On each side of a driverless forklift, a 45 mm thick leg is welded along the foot of the chassis, and two gussets per leg stop it from rolling upward under its wheel. Take the corner where the leg's top meets the upright chassis skirt as datum: the leg's top runs 148 mm outward, the 10 mm skirt rises 216 mm, and the wheel pushes up with at most 18.6 kN at 80 mm out. Beside one gusset stands a guide roller of 140 mm diameter, its upright axis 80 mm out and 81 mm behind the gusset's middle plane; 160 gussets are needed a year, for dry indoor use.

The wheel's moment is 18.6 kN x 80 mm = 1.5 kN·m, which one gusset may have to take alone. A plain triangle of S235, cut from 15 mm plate and welded on two edges, does this. At the skirt its 112 mm height gives 47 MPa in bending.

The foot is 142 mm long and leaves 6 mm of leg beyond it for the weld to run round the end. The tips are cut square at 8 mm, because a sharp point would burn away in welding.

The roller comes within 11 mm of the middle plane. Half of 15 mm leaves 3.5 mm of air. A 25 mm plate would touch. The piece is symmetrical about its middle plane, so one shape fits both sides of the truck. It is powder-coated with the chassis.

The part in FreeCAD (millimetres):

```python
"""Gusset."""

import FreeCAD as App
import Part
from FreeCAD import Vector

GUSSET_T = 15

corners = [(0, 0), (142, 0), (142, 8), (8, 112), (0, 112)]
points = [Vector(-GUSSET_T / 2, y, z) for y, z in corners]
outline = Part.makePolygon(points + points[:1])

result = Part.Face(outline).extrude(Vector(GUSSET_T, 0, 0))
Part.show(result)
```
